The robot's head looks bare at the sides, so the right one gets a raised trim piece where an ear would be. One a robot, 100 a year, gloss black, indoors, no load.

It goes on the finished skull, a smooth double-curved moulding. Heights are above the head's nodding axis, y is backward from it. The skull's level sections are rounded ovals:

- at 30 mm: half width 76, y from −102 to 90
- at 80 mm: half width 83, y from −102 to 103
- at 188 mm: the top, after a dome that begins 84 mm lower

In their rear half the ovals have an exponent of about 2.4, where 2 would be an ellipse. The skull's front edge at the side is at y = 12, and the cap must stay behind it. No holes in the skull, please: they'd show if a cap is ever lost.

With no holes allowed, the cap has to be glued, and a glued trim piece needs an inner face that matches the skull everywhere. I take that face from the skull's own surface, 0.02 mm off it, and offset the outside by 3 mm, so the cap follows the head's curve at an even height. The 0.02 mm only keeps the two solids apart and isn't the glue's room: a powder print is true to about 0.3 mm, so the cap needs a two-part glue that fills such gaps, and it will stand out by the glue's thickness.

The outline is a rounded drop: 18 mm radius at the top, centred at y = 37 and 94 mm up, and 14 mm radius below, centred at y = 34 and 60 mm up. It's 66 mm tall, and its front edge at y = 19 stays 7 mm behind the skull's edge.

A double-curved piece like this would need a mould of its own, which 100 a year won't pay for. It's printed in PA12 powder, smoothed and painted.

The part in CadQuery (millimetres):

```python
"""Right ear cap."""

import math
import cadquery as cq

HEAD = ((-34, -52, 52, -92, 46, 2.6, 3), (-12, -63, 63, -97, 66, 2.5, 2.9), (28, -74, 74, -100, 88, 2.4, 2.8), (78, -81, 81, -100, 101, 2.4, 2.6),
        (186, -80, 80, -96, 100, 2.3, 2.4))
CROWN, RIM = 84, 2  # HEAD is the surface of the head's front shell; the skull stands proud of it by RIM
FAR = 400
SKULL = tuple((z + RIM * (z > 0), x0 - RIM, x1 + RIM, y0 - RIM, y1 + RIM, *n) for z, x0, x1, y0, y1, *n in HEAD)


def belt(plane, a, b):
    """The outline of a belt round two circles (u, v, r)."""
    heading = math.atan2(b[1] - a[1], b[0] - a[0])
    lean = math.acos((a[2] - b[2]) / math.dist(a[:2], b[:2]))
    on = lambda w, t: (w[0] + w[2] * math.cos(t), w[1] + w[2] * math.sin(t))
    return (
        plane.moveTo(*on(a, heading + lean))
        .threePointArc(on(a, heading + math.pi), on(a, heading - lean))
        .lineTo(*on(b, heading - lean))
        .threePointArc(on(b, heading), on(b, heading + lean))
        .close()
    )


def section(z, x0, x1, y0, y1, back, front):
    """A superellipse across z: n = 2 is an ellipse, 6 nearly square."""
    x, half, mid, edges = (x0 + x1) / 2, (x1 - x0) / 2, (y0 + y1) / 2, []
    for high, n in ((y1 - mid, back), (y0 - mid, front)):
        turns = [k * math.pi / 400 for k in range(401)]
        rise = [abs(math.sin(t)) ** (2 / n) if 0 < k < 400 else 0 for k, t in enumerate(turns)]
        fine = [cq.Vector(x + half * math.copysign(abs(math.cos(t)) ** (2 / n), math.cos(t)), mid + high * r, z) for t, r in zip(turns, rise)]
        run = [0]
        for a, b in zip(fine, fine[1:]):
            run.append(run[-1] + (b - a).Length)
        points, i = [fine[0]], 0
        for k in range(1, 12):
            s = run[-1] * k / 12
            while run[i + 1] <= s:
                i += 1
            points.append(fine[i] + (fine[i + 1] - fine[i]) * ((s - run[i]) / (run[i + 1] - run[i])))
        points.append(fine[-1])
        ways = [cq.Vector(0, math.copysign(run[-1] / 12, way * high), 0) for way in (1, -1)]
        edges.append(cq.Edge.makeSpline(points, tangents=ways, parameters=list(range(13)), scale=False))
    return cq.Wire.assembleEdges(edges)


def closing(row, depth):
    """Rows that close an end with a dome over depth, from its tip."""
    z, x0, x1, y0, y1, *n = row
    x, y, out = (x0 + x1) / 2, (y0 + y1) / 2, []
    for f in (0.12, 0.2, 0.3, 0.4, 0.5, 0.6, 0.7, 0.8, 0.87, 0.93, 0.97, 0.99, 1):
        out.append((z + depth * (1 - math.sqrt(1 - f * f)), x + (x0 - x) * f, x + (x1 - x) * f, y + (y0 - y) * f, y + (y1 - y) * f, *n))
    return out


def even(rows):
    """Rows at even steps, on curves that pass through the given ones and never overshoot them."""
    steps = [math.hypot(b[0] - a[0], max(abs(v - u) for u, v in zip(a[1:5], b[1:5]))) for a, b in zip(rows, rows[1:])]
    rates = [[(v - u) / h for u, v in zip(a, b)] for a, b, h in zip(rows, rows[1:], steps)]
    slopes = [rates[0], *([2 * p * q / (p + q) if p * q > 0 else 0 for p, q in zip(a, b)] for a, b in zip(rates, rates[1:])), rates[-1]]
    out, count = [], min(max(round(sum(steps) / 15), 20), 40)
    for i in range(count):
        s, k = i * sum(steps) / (count - 1), 0
        while k < len(steps) - 1 and s > steps[k]:
            s, k = s - steps[k], k + 1
        t, h = s / steps[k], steps[k]
        out.append([(1 + 2 * t) * (1 - t) ** 2 * a + t * (1 - t) ** 2 * h * p + t * t * (3 - 2 * t) * b + t * t * (t - 1) * h * q
                    for a, b, p, q in zip(rows[k], rows[k + 1], slopes[k], slopes[k + 1])])
    return out


def body(rows, proud):
    """A smooth solid that stands proud of the skin through rows, closed by the crown's dome."""
    def slope(k, i):
        a, b = rows[max(k - 1, 0)], rows[min(k + 1, len(rows) - 1)]
        return (b[i] - a[i]) / (b[0] - a[0])

    first, *middle, last = [
        (r[0], *(r[i] + proud * math.hypot(1, slope(k, i)) * (-1 if i % 2 else 1) for i in range(1, 5)), *r[5:])
        for k, r in enumerate(rows)
    ]
    first = (first[0] - 0.5, *first[1:])
    dome = closing((last[0] + proud, *last[1:]), -(CROWN + proud))
    return cq.Solid.makeLoft([section(*r) for r in even([first, *middle, *dome[::-1]])])


def inlay(rows, window, proud, bond=0.02):
    """A plate that lies on the skin inside the window."""
    return window.intersect(cq.Workplane(obj=body(rows, proud))).cut(cq.Workplane(obj=body(rows, bond)))


def make_left_ear_cap():
    window = belt(cq.Workplane("YZ", origin=(40, 0, 0)), (37, 94, 18), (34, 60, 14)).extrude(FAR - 40)
    return inlay(SKULL, window, 3)


part = make_left_ear_cap()

result = part.mirror("YZ")
```
